A glovebox comes with a spare light hood, which is kept upside down on the roof, its flat top lying on two ribs 40 mm wide, 960 mm apart between centres, where 188 mm is free along each rib between its end and a lifting lug. The hood carries a 1.3 kg tube lamp behind its front, 1190 mm long over its tabs, 44 mm high and 43 mm deep, with its middle 100 mm below the top, and must hide the tube from people standing in front while the light falls down behind. Caps of 2 mm steel close its ends; it stays in dry room air, and 60 are needed a year.

At 60 a year no press tool pays, so the hood is one piece of 2 mm DC01, laser-cut, folded twice and powder coated.

The top is 150 mm deep, which fits the 188 mm free on the ribs. The length of 1250 mm spans both ribs with 250 mm to spare in all, and leaves 28 mm between the lamp's tabs and each end cap.

The front drops 140 mm, past the lamp's lower edge at 122. From there a lip slopes 36 mm back and 32 mm down under the lamp, which is 43 mm deep, so from the front the tube can be seen only from almost straight below. The two folds also stiffen the long sheet against sagging between the ribs. The rear stays open for the light.

CAD program (CadQuery, mm):

```python
"""Spare hood."""

import cadquery as cq

HOOD_T = 2
SPARE_HOOD_L = 1250
SPARE_HOOD_SECTION = [(150, 0), (0, 0), (0, -140), (36, -172)]


def inset(points, t):
    """The line that runs t to the left of an open line."""
    spots = [cq.Vector(*p) for p in points]
    lefts = [cq.Vector(a.y - b.y, b.x - a.x).normalized() for a, b in zip(spots, spots[1:])]
    moved = [p + (m + n) * (t / (1 + m.dot(n))) for p, m, n in zip(spots, lefts[:1] + lefts, lefts + lefts[-1:])]
    return [(p.x, p.y) for p in moved]


def folded(points, t, length):
    """Sheet that lies to the left of a line through points, bent to the left with an inside radius of t."""
    other = inset(points, t)
    sheet = cq.Workplane("YZ").polyline(points + other[::-1]).close().extrude(length / 2, both=True)
    for line, radius in ((points, 2 * t), (other, t)):
        for y, z in line[1:-1]:
            sheet = sheet.edges(cq.selectors.NearestToPointSelector((0, y, z))).fillet(radius)
    return sheet


section = SPARE_HOOD_SECTION
length = SPARE_HOOD_L

cover = folded(section, HOOD_T, length)

result = cover
```
